In a fan-cooled power module, the semiconductors stand in rows of four on circuit boards. Each row needs a cooler, which also holds it upright.

- Datum: the cooler's mounting face, the board's surface and the middle of the row.
- Four TO-247 packages lie against the face on a ceramic strip, from 0.7 to 32.7 mm above the board. Together they give off up to 208 W.
- Two M3 screws clamp them, 25 mm to either side and 17.1 mm up.
- Two M3 screws come up through the board, 45 mm to either side and 6 mm behind the face.
- The live legs enter the board 2.9 mm in front of the face. Keep 5 mm from them there.
- Air enters the module at up to 50 °C and blows along the row.
- Room: 105 mm long, 76 mm high, 33 mm behind the face, 12 mm in front above the packages.
- 16,000 a year.

With air blowing along the row, every fin can run lengthwise, so the cooler has one constant section. At 16,000 a year an extrusion die pays. I extrude 6063, saw it to 100 mm, then drill and tap it.

Behind a 6 mm base stand 16 fins, 1.3 mm thick with 3.4 mm gaps, ending 32 mm behind the face. Above the packages the front is free too, and nine short fins of 7 mm use it. Together they give about 0.10 m². At an assumed 40 W/m²K, 208 W warms the sink 52 K above the air around it, an estimate still to be tested.

Details:

- The lowest 14 mm of the base reach 10 mm behind the face. The board's screws need 8 mm of thread there, and in a 6 mm base they would break out between the fins.
- The foot stands back 2.5 mm, which leaves 5.4 mm to the live legs at the board.

The model, in FreeCAD:

```python
"""Heat sink."""

import FreeCAD as App
import Part
from FreeCAD import Vector

SINK_L, SINK_W, SINK_H, SINK_BASE, FIN_T, FINS = 100, 32, 72, 6, 1.3, 16
SINK_FOOT = 10
SINK_RELIEF = (2.5, 3)
SHORT_FIN, SHORT_FINS = 7, 9  # above the semiconductors
SINK_SCREWS, SINK_TAP = [(6, -45), (6, 45)], 8
CLAMP_SCREW = 25
CLAMP_Z = 17.1
RIGHT = Vector(1, 0, 0)


def sink_section():
    """An extruded comb; the semiconductors lie on its face x = 0."""
    pitch, (back, up) = (SINK_H - FIN_T) / (FINS - 1), SINK_RELIEF
    corners = [(0, up + back), (back, up), (back, 0), (SINK_W, 0)]
    for k in range(FINS - 1):
        low, high, root = k * pitch + FIN_T, (k + 1) * pitch, SINK_FOOT if k * pitch < SINK_TAP + 2 else SINK_BASE
        corners += [(SINK_W, low), (root + 1, low), (root, low + 1), (root, high - 1), (root + 1, high), (SINK_W, high)]
    corners += [(SINK_W, SINK_H), (-SHORT_FIN, SINK_H)]
    for k in range(SHORT_FINS):
        high, low = SINK_H - k * pitch - FIN_T, SINK_H - (k + 1) * pitch
        corners += [(-SHORT_FIN, high), (0, high), (0, low), (-SHORT_FIN, low)]
    return corners[:-2]


points = [Vector(x, -SINK_L / 2, z) for x, z in sink_section()]
sink = Part.Face(Part.makePolygon(points + points[:1])).extrude(Vector(0, SINK_L, 0))

for s in (-1, 1):
    sink = sink.cut(Part.makeCylinder(3 / 2, SINK_BASE + 1, Vector(0, s * CLAMP_SCREW, CLAMP_Z), RIGHT))  # M3
for x, y in SINK_SCREWS:
    sink = sink.cut(Part.makeCylinder(3 / 2, SINK_TAP, Vector(x, y, 0)))  # M3
    sink = sink.cut(Part.makeCylinder(2.5 / 2, 2, Vector(x, y, SINK_TAP)))

result = sink
Part.show(result)
```
